- One of four legs that carry a robot's sensor tower above its battery bay.
- Datum: the deck's top, at the robot's centre. The legs stand at x ±157.5, y ±75 mm.
- Below is a 5 mm deck. Above is an 8 mm plate, with its underside at 255 mm. Both can be screwed through.
- The battery leaves along y and needs |x| below 125 mm. Battery holders reach from y 115 to 145 mm and from 5 to 35 mm.
- A sheet skin, inside face at |x| 184.5 mm, needs fixing to each leg at y ±90 mm, heights 163.5 and 219.5 mm.
- A 100 N push at the tower's top, 1,603 mm above the deck, is the worst load, in any direction.
- Robot mass matters. 240 a year.

Along y the legs stand only 150 mm apart, against 315 mm along x, so a push along y loads them more than one along x. The push gives 100 × 1.603 = 160 N m at the deck. Over 0.15 m and two legs this is 530 N of pull or push in each. Along x it is 250 N. The worst push comes about 25° off y, where both add up in one leg: √(530² + 250²) = 590 N.

I use the light 30 × 60 mm slotted section in 6063-T6, sawn to 255 mm, with the long side along y. It fills y 45 to 105 mm, 10 mm clear of the battery holders, and leaves the battery's way free.

Both ends have two M8 threads, cut 23 mm deep in the section's own cores. Standing 30 mm apart along y, they also resist tilting at each joint. A 25 mm screw gets 20 mm of thread through the deck and 17 mm through the upper plate.

The outer slot at y 90 mm takes nuts for the skin's 12 mm pillars at any height, so the post needs no cross holes. A welded leg would need jigs and straightening.

CAD program (CadQuery, mm):

```python
"""Lower post. The origin is the middle of its own foot, on the deck's top; z points up and the long side lies along y."""

import cadquery as cq

BODY_Z = 525
TUB_TOP = 265
DECK_T = 5
DECK_TOP = TUB_TOP + DECK_T
SECTION = 30

T_SLOT = [(-4.1, 0), (-4.1, -2.2), (-8.25, -2.2), (-8.25, -5), (-4.25, -9), (4.25, -9), (8.25, -5), (8.25, -2.2), (4.1, -2.2), (4.1, 0)]  # slot 8 of the 30 series
LOWER_L = BODY_Z - DECK_TOP
LOWER_CORES = [(0, -SECTION / 2), (0, SECTION / 2)]

post = (
    cq.Workplane("XY")
    .rect(SECTION, SECTION * 2)
    .pushPoints(LOWER_CORES)
    .circle(6.8 / 2)
    .rarray(SECTION - 6.6, SECTION * 2 - 6.6, 2, 2)  # the light series has hollow corners
    .rect(3.6, 3.6)
    .polyline([(4.5, -9), (12.5, -2), (12.5, 2), (4.5, 9), (-4.5, 9), (-12.5, 2), (-12.5, -2), (-4.5, -9)])
    .close()
    .extrude(LOWER_L)
)

slot = cq.Workplane("XY").polyline(T_SLOT).close().extrude(LOWER_L).translate((0, SECTION / 2, 0))
slots = [(core, turn) for core in LOWER_CORES for turn in (90, 270)] + [(LOWER_CORES[-1], 0), (LOWER_CORES[0], 180)]
for (x, y), turn in slots:
    post = post.cut(slot.rotate((0, 0, 0), (0, 0, 1), turn).translate((x, y, 0)))

# M8 threads, 23 deep, in both ends of the cores
for end in (">Z", "<Z"):
    post = post.faces(end).workplane(origin=(0, 0, 0)).pushPoints(LOWER_CORES).hole(8, 23)

result = post
```
